A tubular hand rail's lower end must be joined to the back of a leaning post. The post's section is 40 mm wide and 110 mm deep with 18 mm corners, and an M8 bolt comes through it, standing 10 mm out of its back; take that point as datum. A welded sleeve of 15 mm diameter ends there. The rail, 32 mm outside and 29 mm inside, starts 91 mm behind the datum and 62 mm up along the post, and rises away at 34 degrees to the bolt's axis. A 4.8 mm tapping screw enters from under the rail, 22 mm from its end. Hands touch the joint, and it takes half of a 200 N push. At 40 a year it must need no costly tooling.

The shape turns through 34 degrees, fits a rounded post at one end and a tube at the other. Forty a year pay for no mould, so I sinter it in PA12, dyed black.

The body blends through three ellipses, from 33 × 48 mm at the post to 33 × 34 mm at the rail, so where it meets the rail the hand feels a step of only 1 mm. Its root is hollowed to the post's section and cannot turn on the single bolt. 100 N at the rail's start, 91 mm out, bends the root by 9.1 N m, under 2 MPa sideways.

A solid spigot, 28.5 mm thick and 40 mm long, enters the rail's 29 mm bore and has a 3.7 mm pilot for the tapping screw. The bolt needs a metal thread, so a 9 mm hole takes an M8 insert, melted in. A 16 mm recess clears the welded sleeve's end.

The part in CadQuery (millimetres):

```python
"""Handrail elbow."""

import math
import cadquery as cq

X, Y, Z = cq.Vector(1, 0, 0), cq.Vector(0, 1, 0), cq.Vector(0, 0, 1)


def sin(angle):
    return math.sin(math.radians(angle))


def cos(angle):
    return math.cos(math.radians(angle))


POST_Y = 92
POST_LEAN = 17
POST_W = 40
POST_DEEP = 110
POST_R = 18
POST_FRONT_SCREWS = (143, 746)
CRUSH_D = 15
GRIP_D = 32
GRIP_START, GRIP_SLOPE = cq.Vector(0, 468, 730), 17
GRIP_WAY, GRIP_UNDER = cq.Vector(0, cos(GRIP_SLOPE), sin(GRIP_SLOPE)), cq.Vector(0, sin(GRIP_SLOPE), -cos(GRIP_SLOPE))
ELBOW_SPIGOT_D, ELBOW_SPIGOT, ELBOW_PILOT = 28.5, 40, 3.7
ELBOW_SCREW = GRIP_START + GRIP_WAY * 22 + GRIP_UNDER * (GRIP_D / 2)


def spot(place, point):
    return cq.Vector(*(place * cq.Location(point)).toTuple()[0])


def heading(place, way):
    return spot(place, way) - spot(place, cq.Vector(0, 0, 0))


def rod(at, way, d, length):
    return cq.Workplane(cq.Plane(at, X, way)).circle(d / 2).extrude(length)


ELBOW = cq.Location((0, POST_Y, 0), (1, 0, 0), -POST_LEAN) * cq.Location((0, POST_DEEP / 2, POST_FRONT_SCREWS[1]))


def make_handrail_elbow():
    """The black joint between a handrail's lower end and the round back of its post."""
    to_elbow = ELBOW.inverse
    start, way = spot(to_elbow, GRIP_START), heading(to_elbow, GRIP_WAY)
    sections = [
        cq.Wire.makeEllipse(GRIP_D / 2 + 0.5, high, at, normal, X)
        for at, normal, high in (
            (cq.Vector(0, -8, 0), Y, 24),
            (start * 0.45 - Z * 6, Y + way, 19),
            (start, way, GRIP_D / 2 + 1),
        )
    ]
    post = (
        cq.Workplane("XY")
        .box(POST_W, POST_DEEP, 2 * GRIP_D)
        .edges("|Z")
        .fillet(POST_R)
        .translate((0, -POST_DEEP / 2, 0))
    )
    origin = cq.Vector(0, 0, 0)
    return (
        cq.Workplane(obj=cq.Solid.makeLoft(sections))
        .cut(post)
        .union(rod(start, way, ELBOW_SPIGOT_D, ELBOW_SPIGOT))
        .cut(rod(origin, Y * -1, CRUSH_D + 1, 10))
        .cut(rod(origin, Y, 9, 16))
        .cut(rod(spot(to_elbow, ELBOW_SCREW), heading(to_elbow, GRIP_UNDER * -1), ELBOW_PILOT, 20))
    )


result = make_handrail_elbow()
```
